A toy robot's left wheel is driven by a small motor through three pairs of gears, and this housing must hold motor and shafts at their centres, 60,000 times a year. From the wheel's axle, with x = 0 at the motor's front face and positive outward, the shafts lie at (y, z) = (7.18, 7.18), (6.82, 17.59) and, for the motor, (16.60, 14.03) mm; the axle is 2 mm, the two middle shafts are 1.5 × 12 mm steel pins that start at x = −1.6, the gears are 17, 17.5 and 17.5 mm across, and a lid closes the train at x = 8. The motor can is 15.5 mm across with flats 12 mm apart, the chassis offers a screw post at x = −5 and a 2 mm peg at x = −1.8, both at y = 3.5 with their seat at z = 6, and the wheel at x = 12.6 can bring 0.104 N m at stall and 50 N upward, against which a rib of the shell stands over the upper pin at x = 6.8.

Gears this small need steady centres, so one piece carries everything. ABS shrinks little and evenly, and injection moulding gives all the bores in one shot.

- Round chambers follow the gears inside 1.2 mm walls. The room at the tips is 0.35 mm at the lid's face and, because the chambers are drafted, about 0.23 mm at the innermost gear.
- The motor slides into a sleeve about 6 mm deep. Only a land of 2.8 mm grips the can, 0.08 mm tight; the rest is drafted and leads it in.
- The pins sit 0.02 mm tight in bosses that hold them over 2.9 and 4.65 mm. They stand out of the case, so they can locate the lid as well.
- The axle runs in a 2.1 mm bore about 2.5 mm long. Outside that, the bore is wider and drafted.
- A foot about 1.5 mm thick has a 2.3 mm hole for the screw and a 2.1 mm hole for the peg. The peg takes side loads that the screw's clearance would let through. The round wall over the upper pin meets the shell's rib.

Two cored pilot holes take the lid's screws.

The model, in CadQuery:

```python
"""Left gear case. The axle lies at y = -12, z = 12, and the motor's front face at x = 30."""

import math
import cadquery as cq

DRAFT = 1
GRIP = 0.08
ABS_GRIP = 0.02
SLIP = 0.1
PILOT = 1.6
CLEAR = 2.3
BOSS = 4.2
PILOT_DEPTH = 5.5
PEG, LEAD_IN = 2, 0.3
AXLE_Y = -12
WHEEL_D = 24
AXLE_D = 2
PIN_D = 1.5
PIN_X = 28.4
MODULE = 0.5
PINION_Z = 8
IDLER_Z = 33
OUTPUT_Z = 32
SHIFT = 0.4
SPREAD = 0.16
PINION_ADDENDUM = 0.85
MESH_ANGLES = (45, 92, -20)  # from the axle to each next shaft
CASE_X, CASE_WALL, GEAR_ROOM, TIP_ROOM, CASE_BEVEL = (30, 38), 1.2, 0.2, 0.35, 0.9
STAGE_X = (31.4, 33.2, 35)
END_PLAY = 0.15
LID_SCREWS = [(3.1, 38), (5, 14.6)]
FOOT_X, FOOT_Y, FOOT_Z, FOOT_T, FOOT_PEG_X = 25, -8.5, 18, 1.5, 28.2
MOTOR_D = 15.5
MOTOR_FLATS = 12
SLEEVE_L = 6
SEAT_L = 2.8


def sin(angle):
    return math.sin(math.radians(angle))


def cos(angle):
    return math.cos(math.radians(angle))


def tan(angle):
    return math.tan(math.radians(angle))


AXLE_Z = WHEEL_D / 2
SHAFTS = [(AXLE_Y, AXLE_Z)]  # axle, second gear, first gear, motor
for count, angle in zip((OUTPUT_Z, IDLER_Z, IDLER_Z), MESH_ANGLES):
    reach = MODULE * (count + PINION_Z) / 2 + SPREAD
    SHAFTS.append((SHAFTS[-1][0] + reach * cos(angle), SHAFTS[-1][1] + reach * sin(angle)))


def post(y, z, diameter, base, top, taper=0.0, lead=0.0):
    """A round boss, pin or hole along x from base to top, narrowing by taper, with a chamfer of lead at its top."""
    r = diameter / 2
    tip = r - abs(top - base) * tan(taper)
    end = [(top, tip)]
    if lead:
        end = [(top - math.copysign(lead, top - base), tip), (top, tip - lead)]
    return (
        cq.Workplane("XY", origin=(0, y, z))
        .polyline([(base, 0), (base, r), *end, (top, 0)])
        .close()
        .revolve(360, (0, 0, 0), (1, 0, 0))
    )


def pilot(y, z, base, top):
    """The cored hole that a tapping screw cuts its thread in."""
    return post(y, z, PILOT + 0.05, base, top, 0.6)


def lead_in(y, z, diameter, mouth, inward):
    """The chamfer at a bore's mouth; inward is 1 or -1."""
    return post(y, z, diameter + 2 * LEAD_IN, mouth, mouth + inward * 2 * LEAD_IN, 45)


def can_outline(grow):
    """The flat-sided can's outline."""
    return (
        cq.Sketch()
        .circle(MOTOR_D / 2 + grow)
        .rect(MOTOR_FLATS + 2 * grow, 2 * MOTOR_D, mode="i")
    )


def motor_can(grow, x0, x1, taper=0):
    """The flat-sided can's outline along the motor's axis, narrowing by taper toward x1."""
    start = cq.Workplane("YZ", origin=(x0, *SHAFTS[3]))
    if not taper:
        return start.placeSketch(can_outline(grow)).extrude(x1 - x0)
    end = can_outline(grow - abs(x1 - x0) * tan(taper)).moved(cq.Location((0, 0, x1 - x0)))
    return start.placeSketch(can_outline(grow), end).loft()


def tip_radius(count):
    return MODULE * (count / 2 + (PINION_ADDENDUM + SHIFT if count == PINION_Z else 1))


CHAMBERS = [tip_radius(count) + TIP_ROOM for count in (OUTPUT_Z, IDLER_Z, IDLER_Z, PINION_Z)]
CASE_STEP = STAGE_X[2] - GEAR_ROOM


def case_body(grow, top):
    """The chambers round the four shafts, from their floors up to top; the output gear's is shallow, and bevelled outside to clear the robot's outer wall."""
    floors, bevels = [CASE_STEP, *[CASE_X[0] + CASE_WALL] * 3], [CASE_BEVEL * grow / CASE_WALL, 0, 0, 0]
    body = cq.Workplane()
    for (y, z), r, bottom, bevel in zip(SHAFTS, CHAMBERS, floors, bevels):
        body = body.union(post(y, z, 2 * (r + grow), top, bottom - grow, DRAFT, bevel))
    return body


floor, (motor_y, motor_z) = CASE_X[0] + CASE_WALL, SHAFTS[3]

case = case_body(CASE_WALL, CASE_X[1])
for y, z in LID_SCREWS:
    case = case.union(post(y, z, BOSS, CASE_X[1], CASE_X[0], DRAFT))
case = case.union(post(*SHAFTS[0], AXLE_D + 3, CASE_STEP, CASE_X[0], DRAFT))
case = case.union(motor_can(CASE_WALL, floor, floor - SLEEVE_L - CASE_WALL, DRAFT))

# behind the sleeve the walls are drafted toward the lid
reverse = cq.Workplane()
for k in (1, 2, 3):
    reverse = reverse.union(post(*SHAFTS[k], 2 * (CHAMBERS[k] + CASE_WALL) + 0.3, floor, CASE_X[1], DRAFT))
case = case.union(reverse.intersect(motor_can(CASE_WALL, floor, CASE_X[1])))

# the foot
foot_base = CASE_X[0] + 0.5
foot = (
    cq.Workplane(cq.Plane((foot_base, FOOT_Y, FOOT_Z + FOOT_T / 2), (0, 1, 0), (-1, 0, 0)))
    .rect(6, FOOT_T + 0.1)
    .extrude(foot_base - (FOOT_X - 2.4), taper=0.6)
)
case = case.union(foot)

# the chambers, and the motor's seat: a drafted lead-in, and behind it the land that grips the can
case = (
    case.cut(case_body(0, CASE_X[1]))
    .cut(motor_can(-GRIP / 2, CASE_X[0] - SEAT_L, CASE_X[0]))
    .cut(motor_can(0.12, CASE_X[0] - SLEEVE_L - 1, CASE_X[0] - SEAT_L, 1.5))
    .cut(post(motor_y - 2.3, motor_z - 2.2, 2.2, CASE_X[1], floor, DRAFT))
)

# room for the first gear's teeth
teeth_room = post(*SHAFTS[2], 2 * (tip_radius(IDLER_Z) + 0.25), STAGE_X[1], floor, DRAFT).intersect(
    post(*SHAFTS[1], PIN_D + 3, floor, STAGE_X[1])
)
case = (
    case.union(post(*SHAFTS[1], PIN_D + 2.1, floor - 0.1, STAGE_X[1] - END_PLAY, DRAFT))
    .cut(teeth_room)
    .union(post(*SHAFTS[2], PIN_D + 2.1, floor - 0.1, STAGE_X[0] - SLIP, DRAFT))
    .union(post(*SHAFTS[0], AXLE_D + 2.2, floor - 0.1, STAGE_X[1] - 0.3, DRAFT))
    .cut(post(*SHAFTS[0], AXLE_D + SLIP, CASE_X[0] - 1, CASE_X[1]))
    .cut(post(*SHAFTS[0], AXLE_D + 0.7, CASE_X[1], CASE_X[0] + 2.5, DRAFT, 0.25))
)

# the gears' pins
for k in (1, 2):
    case = case.union(post(*SHAFTS[k], PIN_D + 2, CASE_X[0], PIN_X - 1, DRAFT))
for k, x in ((1, STAGE_X[1] - END_PLAY), (2, STAGE_X[0] - SLIP)):
    case = case.cut(post(*SHAFTS[k], PIN_D - ABS_GRIP, STAGE_X[1], PIN_X))
    case = case.cut(lead_in(*SHAFTS[k], PIN_D - LEAD_IN, x, -1))

case = case.cut(post(motor_y, motor_z, 2 * tip_radius(PINION_Z) + 0.3, CASE_X[0] - 1, floor + 1))
for y, z in LID_SCREWS:
    case = case.cut(pilot(y, z, CASE_X[1], CASE_X[1] - PILOT_DEPTH - 1))

# for the screw and the chassis' peg
for x, d in ((FOOT_X, CLEAR), (FOOT_PEG_X, PEG + SLIP)):
    case = case.cut(cq.Workplane("XY", origin=(x, FOOT_Y, FOOT_Z - 1)).circle(d / 2).extrude(FOOT_T + 1.1))

result = case
```
